Last wheel and output shaft of a steering servo, turning ±95° at up to 600°/s. It delivers 0.45 N m stalled, with 45 N of side pull at the arm. At most 2 g.

Heights in mm from its lower end:
- Bearing 4 × 7 × 2 at 0 to 2.0, on a fixed boss inside it; bearing 5 × 8 × 2 at 6.9 to 8.9. End play 0.2.
- Driven by a steel pinion 8.6 off axis: 10 teeth, module 0.4, 20°, shift +0.4, teeth from 1.7 to 5.05.
- Another wheel passes 3.07 from the axis, from 4.95 up to 6.75.
- A sensor shaft, 2.0 across, rises to 4.1. A coupler 1.8 high, with round ends 5.26 apart and 3.86 across, turns it from 2.2 up.
- A 1.2 × 4 stop pin stands 4.8 off axis, 1.7 proud of the wheel.
- Steering arms need a 21-tooth V spline, 4.95 across and 3.7 long, ending at 14.0, with an M2.5 thread.

50,000 a year, greased.

Wheel, shaft and spline are one piece, so no joint has to carry 0.45 N m. Its 0.52 cm³ weighs 1.5 g in 7075-T6; steel would be 4.1 g and miss the limit.

It is turned from bar, slotted, drilled and hobbed, and the spline is rolled before its end is drilled; a broach would have to run on through the bearing seat. The wheel has 33 teeth with a shift of -0.4, which suits the 8.6 mm centres. All backlash, 0.025 mm, comes off this wheel. The face is 3.0 mm.

The lower bearing sits in a pocket within a skirt 8.6 mm across, so it adds little height. Above it a slot of 5.2 × 3.8 takes the coupler 0.06 tight. The shoulder under the upper bearing is 5.7 across, 0.22 clear of the passing wheel, and ends at 6.7 to leave the end play.

Stalled, the flanks see about 950 MPa at the pitch line. That is past first yield but under the 1,160 MPa at which they settle, so these teeth will wear first.

The part in FreeCAD (millimetres):

```python
"""Output gear."""

import math
import FreeCAD as App
import Part
from FreeCAD import Vector

LEAD_IN = 0.3
PRESSURE_ANGLE = 20
OUTPUT_WHEEL = (0.4, 33, -0.4, 0.025)  # module, teeth, shift, backlash
OUTPUT_FACE = 3.0
END_PLAY = 0.2
UPPER_BEARING, LOWER_BEARING = (5, 8, 2), (4, 7, 2)  # open MR85 and MR74
LOWER_GRIP = 0.01
SHAFT_PLAY = 0.01
RING_WALL, RELIEF = 0.45, 0.2
OUTPUT_Z, SKIRT_D, SKIRT_H, SHOULDER_D = 21.1, 8.6, 1.6, 5.7
UPPER_BEARING_Z = 28.0
SHOULDER_Z = UPPER_BEARING_Z - END_PLAY
SPLINE_TEETH, SPLINE_D, SPLINE_ROOT, SPLINE_LAND, SPLINE_L, SPLINE_Z = 21, 4.95, 4.25, 0.08, 3.7, 35.1
SPLINE_CHAMFER = 0.35
SPLINE_RUN_OUT = 0.4
THREAD_D = 2.5
SINK_D = 3.1
TAP_DRILL, THREAD_DEPTH, DRILL_DEPTH = 2.05, 5.0, 6.5
STOP_R = 4.8
STOP_D = 1.2
STOP_DEPTH = 2.3
STOP_GRIP = 0.02
DRIVE_SLOT_L, DRIVE_SLOT_W, DRIVE_SLOT_DEPTH, TIP_ROOM_D, TIP_ROOM_DEPTH = 5.2, 3.8, 1.8, 2.5, 0.5
COUPLER_Z = OUTPUT_Z + LOWER_BEARING[2] + RELIEF


def level(z):
    return Vector(0, 0, z)


def polar(r, turn):
    return Vector(r * math.cos(math.radians(turn)), r * math.sin(math.radians(turn)), 0)


def tip_d(gear):
    module, teeth, shift, _ = gear
    return module * (teeth + 2 + 2 * shift)


def gear_outline(gear):
    """Involute spur teeth, the first one on +x."""
    module, teeth, shift, backlash = gear
    angle = math.radians(PRESSURE_ANGLE)
    pitch_r, tip_r = module * teeth / 2, tip_d(gear) / 2
    base_r, root_r = pitch_r * math.cos(angle), pitch_r + (shift - 1.25) * module
    thickness = module * (math.pi / 2 + 2 * shift * math.tan(angle)) - backlash

    def flank(r, middle, side):
        roll = math.acos(min(base_r / r, 1))
        half = thickness / (2 * pitch_r) + math.tan(angle) - angle - math.tan(roll) + roll
        return polar(r, middle + side * math.degrees(half))

    foot_r = max(base_r, root_r)
    radii = (foot_r, (foot_r + tip_r) / 2, tip_r)
    edges = []
    for k in range(teeth):
        middle, following = 360 * k / teeth, 360 * (k + 1) / teeth
        for side in (-1, 1):
            edges.append(Part.Arc(*(flank(r, middle, side) for r in radii)).toShape())
            if root_r < base_r:
                edges.append(Part.makeLine(flank(root_r, middle, side), flank(base_r, middle, side)))
        edges.append(Part.Arc(flank(tip_r, middle, -1), polar(tip_r, middle), flank(tip_r, middle, 1)).toShape())
        edges.append(Part.Arc(flank(root_r, middle, 1), polar(root_r, (middle + following) / 2), flank(root_r, following, -1)).toShape())
    return Part.Face(Part.Wire(Part.sortEdges(edges)[0]))


def spline_outline():
    """The 21-tooth servo spline: straight V serrations."""
    land = math.degrees(SPLINE_LAND / SPLINE_D)
    tooth = ((SPLINE_D, -land), (SPLINE_D, land), (SPLINE_ROOT, 180 / SPLINE_TEETH))
    points = [polar(d / 2, turn + 360 * k / SPLINE_TEETH) for k in range(SPLINE_TEETH) for d, turn in tooth]
    return Part.Face(Part.makePolygon(points + points[:1]))


def slot_outline(length, width):
    x, r = (length - width) / 2, width / 2
    return Part.Face(Part.Wire([
        Part.makeLine(Vector(-x, -r, 0), Vector(x, -r, 0)),
        Part.Arc(Vector(x, -r, 0), Vector(x + r, 0, 0), Vector(x, r, 0)).toShape(),
        Part.makeLine(Vector(x, r, 0), Vector(-x, r, 0)),
        Part.Arc(Vector(-x, r, 0), Vector(-x - r, 0, 0), Vector(-x, -r, 0)).toShape(),
    ]))


teeth, serration = gear_outline(OUTPUT_WHEEL), spline_outline()
shoulder, tip, seat_r = SHOULDER_Z - OUTPUT_Z, SPLINE_Z - OUTPUT_Z, (UPPER_BEARING[0] - SHAFT_PLAY) / 2
pocket_r = (LOWER_BEARING[1] - LOWER_GRIP) / 2

# skirt, wheel, shoulder and bearing seat
skirt = Part.makeCylinder(SKIRT_D / 2, SKIRT_H)
wheel = teeth.translated(level(SKIRT_H)).extrude(level(OUTPUT_FACE))
collar = Part.makeCylinder(SHOULDER_D / 2, shoulder)
seat = Part.makeCylinder(seat_r, tip - SPLINE_L)

# spline with its lead-in
blank = Part.makeCylinder(seat_r, SPLINE_L, level(tip - SPLINE_L))
blank = blank.makeChamfer(SPLINE_CHAMFER, [e for e in blank.Edges if e.CenterOfMass.z > tip - 0.01])
blank.rotate(Vector(0, 0, 0), Vector(0, 0, 1), 180)  # the seam falls in a groove, not on a tooth
spline = blank.common(serration.translated(level(tip - SPLINE_L)).extrude(level(SPLINE_L)))

# its grooves run out toward the bearing seat
run_out = Part.makeCone(seat_r, SPLINE_ROOT / 2 - 0.01, SPLINE_RUN_OUT, level(tip - SPLINE_L))

gear = skirt.multiFuse([wheel, collar, seat, spline, run_out]).removeSplitter()

# countersunk M2.5 hole for the horn screw
sink = (SINK_D - THREAD_D) / 2
gear = gear.cut(Part.makeCylinder(THREAD_D / 2, THREAD_DEPTH, level(tip - THREAD_DEPTH)))
gear = gear.cut(Part.makeCone(THREAD_D / 2, SINK_D / 2, sink, level(tip - sink)))
gear = gear.cut(Part.makeCylinder(TAP_DRILL / 2, DRILL_DEPTH, level(tip - DRILL_DEPTH)))

# seat of the lower bearing, relieved over its inner ring, the coupler's slot, and room for the end of the potentiometer's shaft
gear = gear.cut(Part.makeCylinder(pocket_r, LOWER_BEARING[2]))
gear = gear.cut(Part.makeCone(pocket_r + LEAD_IN, pocket_r, LEAD_IN))
gear = gear.cut(Part.makeCylinder(LOWER_BEARING[1] / 2 - RING_WALL, LOWER_BEARING[2] + RELIEF))
slot = slot_outline(DRIVE_SLOT_L, DRIVE_SLOT_W).translated(level(LOWER_BEARING[2] + RELIEF))
gear = gear.cut(slot.extrude(level(DRIVE_SLOT_DEPTH)))
gear = gear.cut(Part.makeCylinder(TIP_ROOM_D / 2, COUPLER_Z - OUTPUT_Z + DRIVE_SLOT_DEPTH + TIP_ROOM_DEPTH))

# hole for the stop pin
gear = gear.cut(Part.makeCylinder((STOP_D - STOP_GRIP) / 2, STOP_DEPTH, Vector(-STOP_R, 0, SKIRT_H + OUTPUT_FACE - STOP_DEPTH)))

result = gear.removeSplitter()
Part.show(result)
```
